A rubber wiper 105.5 mm long runs under each side of a linear guide carriage. It is held only in its last 12.45 mm at each end, and the 80.6 between must stay straight against the flat steel above it. Design the stiffener that goes inside.

The rubber is 8 wide at its top face, of which the 2 mm nearest the rail must stay free to flex as a lip. The main part is 2.1 thick. Rubber is cured onto your part under pressure, so the mould must be able to hold it in place, flush with the top face. Coolant can creep in at that face. Loads are only the lip's drag and its light push against the rail. The carriage takes two, so 40,000 a year.

A flat stamping is all this needs. It is blanked and pierced from coil in one stroke of a compound die, in 430: stainless enough for coolant at the bare face, and cheaper than a nickel grade.

The strip is 5 wide. That leaves the 2 mm for the lip and 1 mm of rubber along the outer edge. At 103 long it reaches well into both held ends, and rubber covers each end by 1.25. The thickness is 0.46, which leaves 1.64 of rubber below it.

Two holes of 2 mm, 90 apart, let it hang on pins in the mould, so the rubber can't push it out of place. Each hole has 1.5 mm of steel beside it, over three thicknesses, so it pierces cleanly. The corners are rounded to 1 mm, so that they don't cut the rubber.

The model, in CadQuery:

```python
"""Seal strip."""

import cadquery as cq

STRIP_W = 5
STRIP_T = 0.46
STRIP_L = 103
STRIP_R = 1
STRIP_HOLE = 2
STRIP_SPAN = 90

result = (
    cq.Workplane("XY")
    .rect(STRIP_W, STRIP_L)
    .extrude(STRIP_T)
    .edges("|Z")
    .fillet(STRIP_R)
    .pushPoints([(0, -STRIP_SPAN / 2), (0, STRIP_SPAN / 2)])
    .circle(STRIP_HOLE / 2)
    .cutThruAll()
)
```
